At the rear corners of our instrument case the raw ends of the side walls show. Please design the piece that finishes each end, the same for left and right; 200 a year.

Work from the wall's inner face, mid-height and the rear panel's outer face. The wall ends 8 mm inside the panel face. Its section reaches 10 mm outward and 65.5 mm up and down. Two M4 threads, 12 mm deep, run into it at 6 mm outward, heights ±34.5. The covers beside it reach heights ±66.5 and have 2.5 mm outer corners. The rear panel's edge lies just inside the wall's inner face.

Cables are dragged across this corner, so nothing may catch. It carries no load beyond knocks.

This is a plain bar with two holes, so at 200 a year it is milled from 6061-T6 bar with short tools, tumbled and powder coated. No mould or die is needed.

It measures 11 × 133 × 10 mm. The width covers the wall's 10 mm section and stands 1 mm proud, which hides small errors between wall and cover. Of the depth, 8 mm fills the space back to the wall end and 2 mm stands past the panel. The outer corners have a 2.5 mm radius to follow the covers.

Low-head M4 screws sit in counterbores 8 mm wide and 2.8 mm deep, so their heads finish flush and cables slide over them. The counterbore leaves 1 mm of metal at the outer side, enough for a part that carries no load. It is symmetrical about mid-height, so turning it over gives the other side.

CAD program (build123d, mm):

```python
"""Trim."""

from build123d import *

WIDTH = 342
HEIGHT = 133
INSIDE = 320
M4_CLEAR = 4.5
TRIM_W, TRIM_IN, TRIM_OUT, CORNER_R = (WIDTH - INSIDE) / 2, 8, 2, 2.5
PORT_X, PORT_Z, HEAD_SEAT, HEAD_H = 6, 34.5, 8, 2.8
PORTS = [(PORT_X, -PORT_Z), (PORT_X, PORT_Z)]
CORNER = (Align.MIN, Align.MIN)


def patch(x0, x1, y0, y1, mode=Mode.ADD):
    with Locations((x0, y0)):
        Rectangle(x1 - x0, y1 - y0, align=CORNER, mode=mode)


with BuildPart() as p:
    with BuildSketch(Plane.XY.offset(-TRIM_IN)) as s:
        patch(0, TRIM_W, -HEIGHT / 2, HEIGHT / 2)
        fillet(s.vertices().group_by(Axis.X)[-1], CORNER_R)
    extrude(amount=TRIM_IN + TRIM_OUT)
    with Locations(Plane.XY.offset(TRIM_OUT)), Locations(*PORTS):
        CounterBoreHole(M4_CLEAR / 2, HEAD_SEAT / 2, HEAD_H)

result = p.part
```
